A clamp's hand lever pulls on a toothed rack through this sprung link, which keeps the clamp tight as the bag settles.

1. The lever has a 2.5 mm hole in each of its 2 mm walls, and is 20 mm wide outside. Rivet ends beside these holes stand out up to 0.9 mm, and the link swings past them.
2. The rack is 18 mm wide. Its notches are 2.2 mm wide and open at the top.
3. Unloaded, the link reaches 115 mm from the lever's holes to the notch.
4. The pull must stay between 120 and 290 N over at least 7 mm of stretch. It peaks at 310 N.
5. The link lies round a drum of 250 mm radius, within a width of 30 mm.
6. It must stay attached to the lever and survive 500 closings in a dusty workshop.

Quantity: 50,000 a year.

A window of 170 N over 7 mm calls for no more than 24 N/mm. Two coils of 13 turns, 9.2 mm in mean diameter and in 1.9 mm wire, give about 26 by the spring formula. I estimate 24 once the legs and bends give too. At 310 N the end turns carry an estimated 895 MPa in torsion, against 900 allowed.

A single wire makes everything: hooks, legs, coils and crossbar. A CNC former bends it in one run. It is then stress relieved and blackened, since plating could embrittle it.

The legs stand 1.4 mm off the lever's walls, which clears the rivet ends. Coils centred on the legs would make the loop 35.8 mm wide, so they are swung inward; it is then 28.1 mm. The legs are bowed to follow the drum.

Each hook turns 50 degrees inside the lever's wall and cannot slip out. To fit it, the legs are sprung apart and the hooks threaded in.

CAD program (CadQuery, mm):

```python
"""Spring loop."""

import cadquery as cq

SHEET = 2
EARS_W = 15.4
SIDE_PLAY = 0.3
LEVER_W = EARS_W + 2 * (SIDE_PLAY + SHEET)
WIRE, WIRE_BEND, COIL_BEND = 1.9, 3.4, 3.8
COIL_R, COIL_PITCH, COIL_TURNS = 4.6, 1.92, 13  # whose turns touch
COIL_SHORT, COIL_TUCK = 45, 10  # degrees off the last turn, and by which a coil is swung in between the legs
HOOK_L, HOOK_ANGLE, HOOK_NECK = 3.5, 50, 0.2
COIL_LEAD, FRONT_LEG = 4, 27
BOW_R, REAR_BOW, FRONT_BOW = 80, 14, 20  # the legs are bowed to follow the drum
LEG_GAP = 1.4  # the legs pass over the pivot rivet's ends
LEG_Z = LEVER_W / 2 + LEG_GAP + WIRE / 2
HALF_LOOP = [  # straight, twist, bend angle, radius, pitch: from a hook's tip to the crossbar
    (HOOK_L, 0, HOOK_ANGLE, WIRE_BEND, 0),
    (HOOK_NECK, 0, 90, WIRE_BEND, 0),
    (0, 90, REAR_BOW, BOW_R, 0),
    (0, 180 + COIL_TUCK, 90, COIL_BEND, 0),
    (0, 90, 360 * COIL_TURNS - COIL_SHORT, COIL_R, COIL_PITCH),
    (0, 90, 90, COIL_BEND, 0),
    (COIL_LEAD, COIL_SHORT - COIL_TUCK, FRONT_BOW, BOW_R, 0),
    (FRONT_LEG, -90, 90, WIRE_BEND, 0),
]

X_AXIS, Y_AXIS, Z_AXIS = (1, 0, 0), (0, 1, 0), (0, 0, 1)


def bend(angle, radius, pitch=0):
    """From the start of a bend in wire or strip to its end: x along it, y toward the bend's centre."""
    return cq.Location((0, radius, pitch * angle / 360), Z_AXIS, angle) * cq.Location((0, -radius, 0))


def hook_tip():
    """Where the wire starts, inside the lever's upper wall."""
    eye = cq.Location((0, 0, 0), Z_AXIS, -REAR_BOW) * cq.Location(
        cq.Plane((0, 0, LEG_Z - WIRE_BEND - HOOK_NECK), Z_AXIS, Y_AXIS)
    )
    return eye * bend(-HOOK_ANGLE, WIRE_BEND) * cq.Location((-HOOK_L, 0, 0))


def position(location):
    """The point at a location's origin."""
    return cq.Vector(*location.toTuple()[0])


def half_loop_path():
    """The wire's centre line, edge by edge, from the upper hook's tip to the middle of the crossbar."""
    at, path = hook_tip(), []
    for straight, twist, angle, radius, pitch in HALF_LOOP:
        start = at * cq.Location((straight, 0, 0), X_AXIS, twist)
        if straight:
            path.append(cq.Edge.makeLine(position(at), position(start)))
        at = start * bend(angle, radius, pitch)
        if pitch:
            step = angle / COIL_TURNS
            helix = cq.Wire.makeHelix(pitch, pitch * step / 360, radius).Edges()[0]
            turn = cq.Location((0, radius, 0), Z_AXIS, -90)
            path += [helix.moved(start * bend(i * step, radius, pitch) * turn) for i in range(COIL_TURNS)]
        elif angle:
            middle = start * bend(angle / 2, radius)
            path.append(cq.Edge.makeThreePointArc(position(start), position(middle), position(at)))
    end = position(at)
    return [*path, cq.Edge.makeLine(end, cq.Vector(end.x, end.y, 0))]


half = half_loop_path()
path = cq.Wire.assembleEdges([*half, *[edge.mirror("XY") for edge in reversed(half)]])
section = hook_tip() * cq.Location((0, 0, 0), X_AXIS, 180) * cq.Location((0, 0, 0), Y_AXIS, 90)

result = (
    cq.Workplane(cq.Plane(section))
    .circle(WIRE / 2)
    .sweep(cq.Workplane(obj=path), isFrenet=True, transition="transformed")
)
```
